On the rover's solar deck two rows of glass modules lie side by side, with a 4 mm sealing strip between them. At the deck's rear edge the strip's end and two glass corners are exposed to sand and to knocks from handling. Please cover them.

Plate, liner and glass together are 6 mm thick and end nearly flush at the edge. The seam runs straight in from it. Each module is 85 x 121 mm, and the cover may shade no more than 3% of either. A box lid slides in 9 mm below the plate, so keep out of its way. There is no load beyond a hand's grip. Five a year, dry sites, full sun.

A plain channel pushed over the edge protects the strip's end and both glass corners at once. It is printed in PA12, as five a year justify no tool.

The inside is 6.2 mm high, so it slips over the 6 mm stack with 0.1 mm above and below, and silicone holds it. The walls are 1 mm. The lower one hangs about 1.1 mm below the plate, which leaves the lid nearly 8 mm.

The size stays far inside the limit on shade. The channel is 13 mm long and 3.5 mm deep inside. Past the 4 mm strip it covers 4.5 x 3.5 mm of each module, which is about 16 of 10,285 mm², or 0.15%. The outer edges are rounded by 0.4 mm.

The part in FreeCAD (millimetres):

```python
"""Seam cover. A channel over the deck's rear edge, at the end of the seam."""

import FreeCAD as App
import Part
from FreeCAD import Vector

DECK_T = 2.5
CELL_T = 2.5
LINER_T = 1  # double-sided foam tape between each plate and its glass
SEAM_COVER_L = 13
COVER_DEPTH = 3.5
COVER_WALL = 1
COVER_PLAY = 0.1
GLASS_UP = DECK_T + LINER_T
PANEL_T = GLASS_UP + CELL_T

gap = PANEL_T + 2 * COVER_PLAY

outer = Part.makeBox(
    SEAM_COVER_L,
    COVER_DEPTH + COVER_WALL,
    gap + 2 * COVER_WALL,
    Vector(-SEAM_COVER_L / 2, -COVER_WALL, -gap / 2 - COVER_WALL),
)
long_edges = [e for e in outer.Edges if abs(e.Length - SEAM_COVER_L) < 1e-6]
outer = outer.makeFillet(0.4, long_edges)

# The channel runs out past both ends and the open side
channel = Part.makeBox(
    SEAM_COVER_L + 2,
    COVER_DEPTH + 1,
    gap,
    Vector(-SEAM_COVER_L / 2 - 1, 0, -gap / 2),
)

result = outer.cut(channel)
Part.show(result)
```
